A 4 mm air hose runs along the side of a robot's forearm and must be turned aside before the wrist, or the wrist would catch it. Hold it with something that uses an existing cover screw. That M3 thread lies 4 mm below the floor of a round well 6.4 mm across; the cover is about 17 mm above that floor at the well's edge, and rises to 21 mm farther in, under the hose. From the well's floor and axis, the hose arrives at (11, -13.5), 25.5 mm up, running level along (-0.94, 0.34). It must leave turned outward through 100°, on a bend of 18 mm radius. The hose flexes with every wrist move. 500 a year.

The hose has to be held at both ends of its bend, or it would straighten and swing back. So the clip has two eyes, 100° apart on an 18 mm radius, joined by a 3 mm web that braces them.

The eyes are 4 mm in the bore, like the hose, so they hold it snugly, and 8.4 mm outside. On square edges the hose would chafe through as it flexes, so the mouths of both bores are rounded to a 1 mm radius. The eyes are 6 mm long. That leaves 4 mm of straight bore between the mouths, and the outer mouths lie past the web's ends, where the hose can't rub on the web's edge.

A post carries them. It is 6 mm across where it stands in the 6.4 mm well, and widens to 9 mm above the cover, where the web joins it. A 3.4 mm hole runs its full 30.5 mm, so one long M3 screw holds clip and cover together.

Eyes that point in two directions would need a mould with slides. Printing makes them in one piece on supports. PETG is tough enough for a hose that keeps tugging, and the clip is printed solid because the post is thin round its screw.

The part in build123d (millimetres):

```python
"""Tool line clip. A post in a screw well of the forearm cover; its two eyes turn the tool line aside, out of the wrist's swing."""

import math
from build123d import *

UP = (0, 0, 1)
FAR = (0, 1, 0)


def point(out, level, spot):
    """A spot of a face in space."""
    axis = [abs(c) for c in out].index(1)
    return (*spot[:axis], level, *spot[axis:2])


CLEAR = {3: 3.4, 4: 4.5, 5: 5.5, 8: 9}
CLIP_POST, CLIP_BEND, CLIP_TURN, TOOL_LINE = 30.5, 18, 100, 4
EYE_D, EYE_LENGTH, EYE_MOUTH = TOOL_LINE + 4.4, 6, 1  # the mouths are rounded, so that the hose doesn't chafe; the outer ones lie past the web's ends


def contour(corners, out=UP, level=0):
    """A polygon whose corners (u, v, radius) are rounded."""
    spots, bends = [Vector(point(out, level, c)) for c in corners], []
    for a, p, b, corner in zip(spots[-1:] + spots[:-1], spots, spots[1:] + spots[:1], corners):
        back, on = (a - p).normalized(), (b - p).normalized()
        half, radius = math.acos(back.dot(on)) / 2, corner[2]
        bends.append((p + back * (radius / math.tan(half)), p + (back + on).normalized() * (radius / math.sin(half) - radius), p + on * (radius / math.tan(half))))
    edges = []
    for bend, following in zip(bends, bends[1:] + bends[:1]):
        edges += [Edge.make_three_point_arc(*bend)] if bend[0] != bend[2] else []
        edges.append(Edge.make_line(bend[2], following[0]))
    return Wire(edges)


def prism(corners, out, level, length):
    return Solid.extrude(Face(contour(corners, out, level)), Vector(out) * length)


def half_section(*corners):
    """The sketch of a turned piece: corners as (diameter, z), with a chamfer's size as third."""
    spots, result = [Vector(c[0] / 2, 0, c[1]) for c in corners], []
    for a, p, b, corner in zip(spots[-1:] + spots[:-1], spots, spots[1:] + spots[:1], corners):
        result += [p + (q - p).normalized() * corner[2] for q in (a, b)] if len(corner) > 2 else [p]
    return Face(Wire.make_polygon(result))


CLIP_GUIDE = Pos(11, -13.5, CLIP_POST - 5) * Rot(0, 0, -20)
CLIP_EYES = {name: CLIP_GUIDE * Pos(0, 0, CLIP_BEND) * Rot(0, angle, 0) * Pos(0, 0, -CLIP_BEND) * Rot(0, 90, 0) for name, angle in (("clip in", 0), ("clip out", CLIP_TURN))}

eye_section = contour([(TOOL_LINE / 2, -EYE_LENGTH / 2, EYE_MOUTH), (EYE_D / 2, -EYE_LENGTH / 2, 0), (EYE_D / 2, EYE_LENGTH / 2, 0), (TOOL_LINE / 2, EYE_LENGTH / 2, EYE_MOUTH)], FAR)
eye = Solid.revolve(Face(eye_section), 360, Axis.Z)

with BuildPart() as part:
    revolve(half_section((0, 0), (6, 0), (6, CLIP_POST - 11), (9, CLIP_POST - 9), (9, CLIP_POST), (0, CLIP_POST)), Axis.Z)
    add(CLIP_GUIDE * prism([(2.5, -3, 1), (-21, -3, 6), (-21, 23.5, 1), (-14, 23.5, 1), (-11, 7, 10), (2.5, 3.5, 1)], FAR, 2.6, 3))
    add([place * eye for place in CLIP_EYES.values()])
    Hole(CLEAR[3] / 2)

result = part.part
```
